A chemical cabinet has a mild steel frame that is powder coated after all its steelwork is joined. One point on it must give the protective earth a bare metal contact for the cabinet's life.

- It sits under a steel ledge 4 mm thick and 30 mm wide. Its axis is 20 mm from the ledge's frame edge, so 10 mm from the free edge.
- A ring terminal, 9 mm across and 1 mm thick, lies on a toothed washer 8 mm across and 1 mm thick. One M4 x 10 screw holds both from below.
- The screw must not bear on the ledge.
- The wire is 6 mm² copper; the load is only the screw's pull.
- Traces of HF and HCl vapour reach it.
- 40 are needed a year.

The contact face must be free of paint and rust when the terminal goes on, so the boss is 316 stainless, turned from bar, tapped M4 and welded to the ledge. It is capped while the frame is coated. Stainless alone does not keep the contact for life: HCl vapour pits even 316, and attacks the copper terminal. So the joint is lacquered over once the screw is tight and the earth is tested.

The free edge is only 10 mm from the axis. A diameter of 14 mm carries the 9 mm ring with metal to spare, and leaves 3 mm of ledge for the weld.

Washer and terminal take 2 mm of the screw, so 8 mm enters the boss: two diameters of thread. At 10 mm high, the boss keeps the screw's tip 2 mm off the ledge, and the screw clamps the terminal instead of bottoming. The thread runs right through, so no blind hole has to be tapped.

The part in build123d (millimetres):

```python
"""Earth boss. Stainless, welded to the frame, and masked when that is coated."""

from build123d import *

LEDGE_THREAD = 4
EARTH_BOSS_D = 14
EARTH_BOSS_H = 10


def outline_on(plane, corners):
    """A sketch of corners (u, v), or (u, v, radius) where the corner is round."""
    with BuildSketch(plane, mode=Mode.PRIVATE) as outline:
        Polygon(*[c[:2] for c in corners], align=None)
        for u, v, radius in (c for c in corners if len(c) == 3):
            fillet(outline.vertices().sort_by_distance((u, v, 0))[0], radius)
    return outline.sketch


def turned(*profile, mode=Mode.ADD):
    """Revolves an outline of radius and z about the z axis."""
    revolve(outline_on(Plane.XZ, profile), Axis.Z, mode=mode)


def hoop(outer, inner, z0, z1, mode=Mode.ADD):
    turned((inner / 2, z0), (outer / 2, z0), (outer / 2, z1), (inner / 2, z1), mode=mode)


outer = EARTH_BOSS_D
inner = LEDGE_THREAD
length = EARTH_BOSS_H

with BuildPart() as piece:
    hoop(outer, inner, 0, length)

result = piece.part
```
